- Keeps glycol from leaking out of a round gauge case where the stem passes through its bottom.
- The stem is 21 mm across and runs through a 23 mm hole in the case wall.
- Above the hole, the stem widens into a flat shoulder, 26 mm from front to back.
- Below lies the inside of the case: a cylinder of 49.4 mm radius with its axis from front to back. At its lowest line it is 5.4 mm below the shoulder.
- At assembly the part slides up the stem from below. The works are then pressed down into the case and screwed fast, which holds the gap.
- The liquid stands about 76 mm above the seal, so the normal pressure is near 0.01 bar.
- Temperature: -10 to 50 °C, for the life of the gauge.
- 20,000 a year.

The gap to be sealed is flat on top and curved below, so an ordinary flat ring would be squeezed hard at the sides and barely at the lowest line. I shape the seal as a saddle: flat above, with a 49.4 mm radius underneath to match the case.

It is 6.3 mm thick at the lowest line, 0.9 mm more than the gap, and about 4.6 mm at the sides. The squeeze is therefore 14 to 20% all the way round.

The outside is 25.6 mm. That just fits under the 26 mm shoulder and covers a ring of case 1.3 mm wide round the 23 mm hole. The bore is 20.4 mm, so it grips the 21 mm stem and stays in place while the works are lowered into the case.

Soft nitrile rubber withstands glycol and any stray oil. Compression moulding gives the saddle directly, parted at the rim of the flat face.

The model, in FreeCAD:

```python
"""Socket seal. A saddle round the stem, between the socket's shoulder at z = 0 and the inside of the case; drawn unsqueezed."""

import FreeCAD as App
import Part
from FreeCAD import Vector

CASE_D = 100
CASE_T = 0.6
GASKET_SQUEEZE = 0.9
SEAL_D, SEAL_GRIP = 25.6, 0.6
STEM_D = 21
BLOCK_BOTTOM = -44

case_inside = Part.makeCylinder(
    CASE_D / 2 - CASE_T,
    2 * SEAL_D,
    Vector(0, -SEAL_D, -BLOCK_BOTTOM - GASKET_SQUEEZE),
    Vector(0, 1, 0),
)
seal = Part.makeCylinder(SEAL_D / 2, SEAL_D, Vector(0, 0, -SEAL_D))
hole = Part.makeCylinder((STEM_D - SEAL_GRIP) / 2, SEAL_D, Vector(0, 0, -SEAL_D))

result = seal.cut(hole).common(case_inside)
Part.show(result)
```
